This plate closes the chassis opening at the end of a plug-in computer card, holds that end and lets cooling air out. Sizes are in mm: x from the board's end into the card, y up from its contact edge, z from its back face towards its parts.

- Board: 1.57 thick, with 3.2 holes at (7.5, 8.7) and (8, 63) for M3 screws, 4 long, entering from the front. Nothing may stand over 2.67 behind it.
- Outer face at x -1.9, 18.42 wide from z -0.8.
- Tongue central, 10.2 wide, 7.3 long, tip at y -7.9.
- Flange: underside at y 63.6, z 2.2 to 20.62, out to x -12.9. Its 4.4 slot, open towards +z, takes a screw at x -6.98, z 17.62.
- Identical brackets sit every 20.32.
- At least 35% of the full-width face open; no vent over 5 across.
- Webs no narrower than the sheet's thickness.
- 30,000 a year.

At 30,000 a year a progressive die pays, so this is one piece of 0.8 mm DC01 steel, nickel plated. A rail bent along the rear edge lies flat on the board's back and carries two ears. Bare sheet would give an M3 screw only 1.6 pitches of thread, so I draw collars that make it 1.8 mm, or 3.6 pitches. The screw tips end 2.43 mm behind the board, inside the limit.

Four rows of fourteen 3 x 2.7 mm vents open 40% of the face, with 0.8 mm webs. The rear row starts 0.24 mm over the board's front, so air running along the board can leave. The vents stop 1.2 mm short of the bends, so that bending doesn't distort them. A lip stiffens the front edge.

The flange is offset 3 mm from the plate, so the front edge jogs outwards near the top. I end the rail at y 61, which keeps it about 0.3 mm clear of the neighbouring bracket's jog.

The part in FreeCAD (millimetres):

```python
"""Bracket."""

import FreeCAD as App
import Part
from FreeCAD import Vector
import math

KEY_X = 57.15
EAR_HOLES = [(7.5, 8.7), (8, 63)]
SHEET_T, BEND_R = 0.8, 0.6
BRACKET_W, BRACKET_L, BRACKET_X, BRACKET_Y = 18.42, 71.5, KEY_X - 59.05, 63.6
TIP_W, TIP_L = 10.2, 7.3
FLANGE_L, FLANGE_SHIFT, FLANGE_CHAMFER, SLOT_W, SLOT_X, FLANGE_HOLE_D, FLANGE_HOLE = 11.84, 3, 1.5, 4.4, 5.08, 2.2, (-9.5, 5.5)
LIP_W, LIP_Y0, LIP_Y1, RELIEF_W, RELIEF_L = 3, 10, 57, 1, 1.8
RAIL_X, RAIL_Y0, EAR_R, COLLAR_H = 3, 5.5, 3.6, 1  # rail and ears behind the board
VENT_W, VENT_L, VENT_WEB, VENT_ROWS, VENT_COLUMNS, VENT_Y = 2.7, 3, 0.8, 4, 14, 31  # over 40% of the full-width face
JOG_Y0, JOG_Y1, RAIL_Y1 = 60, 62, 61  # the rail ends before the next bracket's jog reaches it, at the slot pitch of 20.32
BEND_OUT = BEND_R + SHEET_T
BRACKET_Z0, BRACKET_Z1 = -SHEET_T, BRACKET_W - SHEET_T
BRACKET_MID, TIP_Y = (BRACKET_Z0 + BRACKET_Z1) / 2, BRACKET_Y - BRACKET_L
M3 = 3


def rounded(corners, placement):
    """A face of a polygon of (x, y) or (x, y, radius) corners."""
    points = [Vector(c[0], c[1], 0) for c in corners]
    edges, joints = [], []
    for i, (p, c) in enumerate(zip(points, corners)):
        if len(c) == 2:
            joints.append((p, p))
            continue
        r = c[2]
        back = (points[i - 1] - p).normalize()
        ahead = (points[(i + 1) % len(points)] - p).normalize()
        half = back.getAngle(ahead) / 2
        start, end = p + back * (r / math.tan(half)), p + ahead * (r / math.tan(half))
        middle = p + (back + ahead).normalize() * (r / math.sin(half) - r)
        joints.append((start, end, Part.Arc(start, middle, end).toShape()))
    for i, joint in enumerate(joints):
        edges.append(Part.LineSegment(joints[i - 1][1], joint[0]).toShape())
        edges.extend(joint[2:])
    face = Part.Face(Part.Wire(edges))
    face.Placement = placement
    return face


def plate_sides():
    """The rear and the front edge of the bracket's plate, as (y, z) corners from the tip up to the flange's bend."""
    taper, root, top = (BRACKET_W - TIP_W) / 2, TIP_Y + TIP_L, BRACKET_Y - BEND_R
    r, notch = SHEET_T / 2, RELIEF_W / 2 - 0.15

    def side(z, out, y):
        inner = z - out * RELIEF_L
        return [(TIP_Y, z - out * taper, 1), (root, z - out * taper, 1), (root + taper, z, 1), (y - RELIEF_W, z, r),
                (y - RELIEF_W, inner, notch), (y, inner, notch), (y, z - out * BEND_OUT)]

    z0, z1 = BRACKET_Z0, BRACKET_Z1
    rear = side(z0, -1, RAIL_Y0) + [(RAIL_Y1, z0 + BEND_OUT), (RAIL_Y1, z0 + FLANGE_SHIFT, 1.5), (top, z0 + FLANGE_SHIFT)]
    front = side(z1, 1, LIP_Y0) + [(LIP_Y1, z1 - BEND_OUT), (LIP_Y1, z1 - RELIEF_L, notch), (LIP_Y1 + RELIEF_W, z1 - RELIEF_L, notch),
                                   (LIP_Y1 + RELIEF_W, z1, r), (JOG_Y0, z1, 1), (JOG_Y1, z1 + FLANGE_SHIFT, 1), (top, z1 + FLANGE_SHIFT)]
    return rear, front


def rail_corners():
    """The rail with its two ears, (x, y) from the lower end of its bend to the upper."""
    (x0, y0), (x1, y1), root, r = *EAR_HOLES, BRACKET_X + BEND_OUT, EAR_R
    return [(root, RAIL_Y0), (root + 1, RAIL_Y0, 0.8), (x0 - r, y0 - r, 1), (x0 + r, y0 - r, 2), (x0 + r, y0 + r, 2), (RAIL_X, y0 + 2 * r, 2),
            (RAIL_X, y1 - 3 * r, 2), (x1 + r, y1 - r, 2), (x1 + r, y1 + r, 2), (x1 - r, y1 + r, 1), (root + 1, RAIL_Y1, 0.8), (root, RAIL_Y1)]


def lip_corners():
    """The front lip, (x, y) from the lower end of its bend to the upper."""
    root, tip = BRACKET_X + BEND_OUT, BRACKET_X + LIP_W
    return [(root, LIP_Y0), (tip, LIP_Y0, 0.5), (tip, LIP_Y1, 0.5), (root, LIP_Y1)]


def flange_corners():
    """The flange with the open slot for the chassis screw, (x, z) from the rear end of its bend to the front."""
    root, tip, slot = BRACKET_X - BEND_R, BRACKET_X + SHEET_T - FLANGE_L, BRACKET_X - SLOT_X
    z0, z1, r = BRACKET_Z0 + FLANGE_SHIFT, BRACKET_Z1 + FLANGE_SHIFT, SLOT_W / 2
    return [(root, z0), (tip, z0, 1), (tip, z1 - FLANGE_CHAMFER, 1), (tip + FLANGE_CHAMFER, z1, 1), (slot - r, z1, 0.5),
            (slot - r, BRACKET_Z1 - r, r - 0.1), (slot + r, BRACKET_Z1 - r, r - 0.1), (slot + r, z1, 0.5), (root, z1)]


def bend(centre, along, first, length):
    inner, outer = centre + first * BEND_R, centre + first * BEND_OUT
    section = Part.makePolygon([inner, outer, outer + along * length, inner + along * length, inner])
    return Part.Face(section).revolve(centre, along, 90)


X, Y, Z = Vector(1, 0, 0), Vector(0, 1, 0), Vector(0, 0, 1)
yz = App.Placement(Vector(BRACKET_X, 0, 0), App.Rotation(Vector(1, 1, 1), 120))
xz = App.Placement(Vector(0, BRACKET_Y, 0), App.Rotation(X, 90))

rear, front = plate_sides()
vents = []
for column in range(VENT_COLUMNS):
    for row in range(VENT_ROWS):
        y = VENT_Y + (column - (VENT_COLUMNS - 1) / 2) * (VENT_L + VENT_WEB)
        z = BRACKET_MID + (row - (VENT_ROWS - 1) / 2) * (VENT_W + VENT_WEB)
        dy, dz, r = VENT_L / 2, VENT_W / 2, SHEET_T / 2
        vent = rounded([(y - dy, z - dz, r), (y + dy, z - dz, r), (y + dy, z + dz, r), (y - dy, z + dz, r)], yz)
        vents.append(vent.extrude(X * SHEET_T))
plate = rounded(rear + front[::-1], yz).extrude(X * SHEET_T).cut(vents)
parts = [
    bend(Vector(BRACKET_X + BEND_OUT, RAIL_Y0, BRACKET_Z0 + BEND_OUT), Y, -Z, RAIL_Y1 - RAIL_Y0),
    bend(Vector(BRACKET_X + BEND_OUT, LIP_Y0, BRACKET_Z1 - BEND_OUT), Y, -X, LIP_Y1 - LIP_Y0),
    bend(Vector(BRACKET_X - BEND_R, BRACKET_Y - BEND_R, BRACKET_Z0 + FLANGE_SHIFT), Z, X, BRACKET_W),
]
for corners, z in (rail_corners(), BRACKET_Z0), (lip_corners(), BRACKET_Z1 - SHEET_T):
    parts.append(rounded(corners, App.Placement(Vector(0, 0, z), App.Rotation())).extrude(Z * SHEET_T))

flange = rounded(flange_corners(), xz).extrude(Y * SHEET_T)
flange_hole = Part.makeCylinder(FLANGE_HOLE_D / 2, SHEET_T, Vector(FLANGE_HOLE[0], BRACKET_Y, FLANGE_HOLE[1]), Y)
parts.append(flange.cut(flange_hole))

# drawn collars, tapped M3
depth = SHEET_T + COLLAR_H
collars = [Part.makeCylinder((M3 + SHEET_T) / 2, depth, Vector(x, y, -depth)) for x, y in EAR_HOLES]
taps = [Part.makeCylinder(M3 / 2, depth, Vector(x, y, -depth)) for x, y in EAR_HOLES]

result = plate.multiFuse(parts + collars).cut(taps).removeSplitter()
Part.show(result)
```
